A right-hand glove measures finger movement. Its palm side is to be designed here.

The datum is a plane across the hand, 74 mm behind the middle knuckle. Depths run toward the palm from the knuckles' axis.

- Hand width and palm depth: 70 and 41 mm at 20 mm behind the datum; 88 and 29.5 mm at 10 mm ahead; 103 and 18.5 mm at 42 mm ahead.
- The glove's back panel ends along both sides at a depth of 3.5 mm, where the two are sewn together.
- A wrist strap starts 10 mm behind the datum and needs at least 10 mm of this piece to be sewn to.
- Thumb knuckle: 55.5 mm from the centre, 45 mm ahead.
- Fingers must close freely: keep the last 20 mm behind the middle knuckle bare.
- No drive load, only the pull of putting the glove on.
- 3,000 a year.

The palm is strongly hollowed and deepens from 18.5 to 41 mm toward the heel of the hand. A flat cut would wrinkle there and slide about, and the finger readings would shift with it. I use stretch laminate, 1.5 mm thick, shaped on a last of the hand, so one piece follows the palm without darts.

The piece runs from 24 mm behind the datum to 50 mm ahead, 74 mm in all. At the rear that puts 14 mm under the wrist strap, more than the 10 mm its seam needs, and leaves the wrist itself bare. At the front it stops 24 mm behind the middle knuckle, so no cloth bunches when the fingers close.

Both long edges lie at the 3.5 mm depth of the back panel, so the seams run along the sides of the hand and not across the palm. On the thumb's side the piece is cut off square to leave the thumb's opening.

The model, in build123d:

```python
"""Sensor palm."""

import math
from functools import cache
from build123d import *

CLOTH = 1.5  # stretch laminate
DIGITS = {
    "thumb": ((55.5, 9, 45), 31.5, 27, (32, 28), (0, 0)),
    "index": ((25, 0, 72), 9.5, 0, (43, 25, 23), (0, 0, 0)),
    "middle": ((2, 0, 74), 3.5, 0, (47, 29, 24), (0, 0, 0)),
    "ring": ((-20, 0, 70), -3, 0, (44, 27, 24), (70, 85, 0)),
    "little": ((-41, 0, 64), -5, 0, (35, 20, 21), (70, 70, 0)),
}
FINGERS = list(DIGITS)[1:]
ROOT_A, ROOT_B = {"thumb": 10.5, "index": 10.5, "middle": 10.5, "ring": 9.5, "little": 9.5}, 9.5  # half width and half depth of a digit where it joins the hand
MOUTH = 17
HAND = [
    (-68, -23.2, 29, -10.1, 42.1, 16, 2, 2),
    (-62, -22.6, 29.6, -10.1, 42.1, 16, 2, 2),
    (-52, -23, 31.5, -10.5, 42.5, 16, 2, 2),
    (-36, -27.5, 35, -10.5, 42.7, 15, 2.2, 2.1),
    (-20, -34, 39, -10.5, 42.7, 12, 2.5, 2.1),
    (-5, -44, 42, -10.5, 40, 8, 3.2, 2.1),
    (10, -47, 44, -10.5, 31, 5, 4, 2.3),
    (26, -49, 47, -10.3, 23, 5, 4, 2.8),
    (42, -51, 55, -8, 20, 5, 4, 3.2),
    (58, -52.5, 63, -7.5, 18, 5, 4, 3.6),
]
BACK = -10.4  # y of the flat back of the hand
HAND_RIM, HAND_SEAM, HAND_THUMB = 50, 3.5, 59  # where the back and the palm end: z, y, x
ROOT = {"thumb": 16, **dict.fromkeys(FINGERS, 22)}  # lengths behind each knuckle; the thumb's helps to set how far back the flat at its root reaches
FLANGE = 2
WING_PLATE = (20, 11.1)
SENSOR_PALM_CUFF = -24


def oval(place, a, b):
    """An elliptic face across the Z of place."""
    return place * Face(Wire([Edge.make_ellipse(a, b)]))


def block(low, high):
    """A box between two corners."""
    return Solid.make_box(*(h - l for l, h in zip(low, high)), Plane(low))


def knuckle(digit, hand=1):
    """A digit's frame at its knuckle, on the left hand (1) or the right (-1)."""
    (x, y, z), splay, roll = DIGITS[digit][:3]
    return Pos(hand * x, y, z) * Rot(0, hand * splay, 0) * Rot(0, 0, hand * roll)


def limb_section(row, inset):
    """A superellipse across the hand."""
    z, x0, x1, back, palm, mid, back_n, palm_n = row
    points = []
    for k in range(28):
        c, s = math.sin(2 * math.pi * k / 28), math.cos(2 * math.pi * k / 28)
        depth, n = (palm - mid, palm_n) if s > 0 else (mid - back, back_n)
        reach = (abs(c) ** n + abs(s) ** n) ** (-1 / n)
        points.append(((x0 + x1) / 2 + ((x1 - x0) / 2 - inset) * reach * c, mid + (depth - inset) * reach * s, z))
    return Face(Wire([Edge.make_spline(points, periodic=True, parameters=list(range(29)))]))


def limb(rows, inset=0):
    with BuildPart() as part:
        loft([limb_section(row, inset) for row in rows])
    return part.part


@cache
def hand(inset):
    """The hand with the roots of its five digits; with inset = CLOTH, the last that its panels are shaped on."""
    with BuildPart() as part:
        add(limb(HAND, inset))
        for digit in DIGITS:
            full = -30 if digit == "thumb" else 42 - DIGITS[digit][0][2]
            rows = ((full - 22, 3.5), (full, 0), (20 if digit == "thumb" else 0, 0))
            loft([oval(knuckle(digit) * Pos(0, 0, s), ROOT_A[digit] - inset - less, ROOT_B - inset - less) for s, less in rows], ruled=True)
        with BuildSketch(Plane(knuckle("thumb") * Rot(0, -90, 0))):  # a flat on the back of the hand, at the thumb's root
            rear = -ROOT["thumb"] - FLANGE - WING_PLATE[0] - 1 - inset / 2
            Polygon((rear, BACK + inset), (rear - 15, BACK + inset - 15), (MOUTH, BACK - 15), (MOUTH, BACK + inset), align=None)
        extrude(amount=25, both=True, mode=Mode.SUBTRACT)
    return part.part


@cache
def hand_skin():
    with BuildPart() as part:
        add(hand(0))
        add(hand(CLOTH), mode=Mode.SUBTRACT)
    return part.part


y0 = HAND_SEAM
y1 = 50
cuff_end = SENSOR_PALM_CUFF
right = True

with BuildPart() as part:
    add(hand_skin())
    add(block((-60, y0, cuff_end), (HAND_THUMB, y1, HAND_RIM)), mode=Mode.INTERSECT)
    if right:
        mirror(about=Plane.YZ, mode=Mode.REPLACE)

result = part.part
```
